This plate carries a robot's head along a beam, past a fixed cover strip. Datum: carriage middle, on the belt's centre line, level with the guide blocks' tops. x along travel, y across, z outward.

- Two guide blocks, 32 wide and 42.1 long, at (±21.5, −34.5); M3 threads 20 x 25 apart.
- Belt jaw, 24.5 x 12.2, x −25, y −9.2 to 3, standing 1.5 above the datum; M3 threads (−33, −3), (−17, −3).
- Home flag underneath, M3 screws (−30.5, 13.6), (−19.5, 13.6).
- Cover strip: y −44 to 28, z 9 to 11.5, endless in x.
- Head's back at z 16; M5 screws from its side, x −9 and 30, y −56 and 36.
- End buffers, polyurethane, 11 across and 11 long, y −36, z −5.5 to 5.5, meet the end faces 3 mm past each end of travel, 46 from the carriage's middle there.

The head hangs 5.9 N m on the blocks; the belt pulls 125 N. 300 a year.

The load path has to go round the strip, so the carriage is a U: an 8 mm plate behind the strip and two 10 mm legs past its edges to the head. It is milled from 6061-T6, 86 x 102 mm and 17.5 mm high over its rib, and anodised.

The plate passes 1 mm behind the strip; the legs clear its edges by 7 and 3 mm. The M5 threads run through the legs. They stand 92 mm apart, so 5.9 N m puts only 64 N on a pair of screws.

Eight M3 screws hold the blocks, their heads sunk 3 mm so that they clear the strip. A rib, 3 mm wide and 1.5 mm deep, lies against the blocks' sides and squares the plate to the rail. The jaw sits in a 1.5 mm deep pocket with 0.1 mm of play on each side. Its two screws hold it by friction: at 1 kN each and a friction of 0.15 that is 300 N, against the belt's 125 N. Should it slip, the pocket stops it before the screws are sheared. The pocket's ends have round reliefs for the cutter.

Only the upper half of an 11 mm end buffer meets the plate. The lower half faces a guide block's end cap, 0.45 mm behind the plate's end, and the belt's 125 N alone squeezes the buffer by about 1 mm, so a run into the stop can break the cap. A lip on the plate would have only that 0.45 mm to stand in. So the end stops' designer is asked for buffers 8 mm across, still 11 long, with their middles 4 mm above the datum, on stops 3 mm taller. These meet the plate's plain 8 mm end and no cap, and the taller stops end level with the plate's face, 1 mm behind the strip. Until buffers and stops are changed, a run into the stop can still break a cap, so the plate is not made before then.

The model, in FreeCAD:

```python
"""X carriage."""

import math
import FreeCAD as App
import Part
from FreeCAD import Vector

SIDES = (-1, 1)
CLEARANCE = {3: 3.4, 4: 4.5, 5: 5.5, 6: 6.6, 8: 8.5}
COUNTERBORE = {3: 6.5, 4: 8, 5: 9.5, 6: 11}
RAIL_15 = {"block_w": 32, "holes": (20, 25)}
CARRIAGE_Z = 37
CARRIAGE_T = 8
BELT_PITCH = 3
BELT_LAND = 0.38
PULLEY_TEETH = 20
BELT_R = PULLEY_TEETH * BELT_PITCH / (2 * math.pi)
JAW_L = 24.5
JAW_BACK = 3
JAW_FACE, JAW_SEAT, JAW_PLAY, JAW_RELIEF = BELT_LAND - BELT_R, 1.5, 0.1, 4.8  # its top stands in a pocket of the carriage
DATUM_W, DATUM_H = 3, 1.5  # the rib that squares a carriage on its blocks
JAW_SCREWS = [(s * 8, -3) for s in SIDES]
FLAG_SCREWS = [(s * 5.5, 13.6) for s in SIDES]

CARRIAGE_L = 86
HEAD_BACK = 378
X_MOTOR = (194, 431, 445)
X_AXIS = {"rail": RAIL_15, "rails": (-34.5,), "blocks": 43, "jaw": -25, "flag": -25}
HEAD_BOLTS = [(x, z) for x in (-30, 9) for z in (409, 501)]  # to the X carriage
X_LEG = 10


def square(pitch_x, pitch_y, x=0, y=0):
    return [(x + a * pitch_x / 2, y + b * pitch_y / 2) for a in SIDES for b in SIDES]


def block(x0, x1, y0, y1, z0, z1):
    return Part.makeBox(x1 - x0, y1 - y0, z1 - z0, Vector(x0, y0, z0))


def drilled(places, top, d, depth):
    return [Part.makeCylinder(d / 2, depth, Vector(x, y, top - depth)) for x, y in places]


def counterbored(places, top, m, sink, depth):
    return drilled(places, top, CLEARANCE[m], depth) + drilled(places, top, COUNTERBORE[m], sink)


def block_screws(axis):
    blocks = [(s * axis["blocks"] / 2, y) for y in axis["rails"] for s in SIDES]
    return [p for x, y in blocks for p in square(*axis["rail"]["holes"], x, y)]


def datum_span(axis):
    side = axis["rails"][0] + axis["rail"]["block_w"] / 2
    return side, side + DATUM_W


def jaw_pocket(axis):
    """The jaw's seat, with a round relief at each corner."""
    along, across = JAW_L + 2 * JAW_PLAY, JAW_BACK - JAW_FACE + 2 * JAW_PLAY
    middle = (JAW_FACE + JAW_BACK) / 2
    x0, x1 = axis["jaw"] - along / 2, axis["jaw"] + along / 2
    y0, y1 = middle - across / 2, middle + across / 2
    r = JAW_RELIEF / 2

    def line(xa, ya, xb, yb):
        return Part.LineSegment(Vector(xa, ya, 0), Vector(xb, yb, 0)).toShape()

    def relief(xa, xb, y, side):
        return Part.Arc(Vector(xa, y, 0), Vector((xa + xb) / 2, y + side * r, 0), Vector(xb, y, 0)).toShape()

    outline = Part.Wire([
        relief(x0, x0 + 2 * r, y0, -1),
        line(x0 + 2 * r, y0, x1 - 2 * r, y0),
        relief(x1 - 2 * r, x1, y0, -1),
        line(x1, y0, x1, y1),
        relief(x1, x1 - 2 * r, y1, 1),
        line(x1 - 2 * r, y1, x0 + 2 * r, y1),
        relief(x0 + 2 * r, x0, y1, 1),
        line(x0, y1, x0, y0),
    ])
    return Part.Face(outline).extrude(Vector(0, 0, JAW_SEAT))


def carriage(axis, length, y0, y1, leg, height):
    """A U whose legs pass round the cover. Origin: on its underside, over the belt's middle line."""
    plate = block(-length / 2, length / 2, y0, y1, 0, height)
    plate = plate.cut(block(-length / 2, length / 2, y0 + leg, y1 - leg, CARRIAGE_T, height))
    plate = plate.cut(jaw_pocket(axis))
    screws = block_screws(axis) + [(axis["jaw"] + x, y) for x, y in JAW_SCREWS]
    flag_screws = [(axis["flag"] + x, y) for x, y in FLAG_SCREWS]
    for hole in counterbored(screws, CARRIAGE_T, 3, 3, CARRIAGE_T) + drilled(flag_screws, CARRIAGE_T, 3, CARRIAGE_T):
        plate = plate.cut(hole)
    return plate


X_LEGS = sorted({X_MOTOR[2] - z for _, z in HEAD_BOLTS})

height = X_MOTOR[1] - CARRIAGE_Z - HEAD_BACK
plate = carriage(X_AXIS, CARRIAGE_L, X_LEGS[0] - X_LEG / 2, X_LEGS[1] + X_LEG / 2, X_LEG, height)
plate = plate.fuse(block(-CARRIAGE_L / 2, CARRIAGE_L / 2, *datum_span(X_AXIS), -DATUM_H, 0))
for hole in drilled([(-x, X_MOTOR[2] - z) for x, z in HEAD_BOLTS], height, 5, height):
    plate = plate.cut(hole)

result = plate.removeSplitter()
Part.show(result)
```
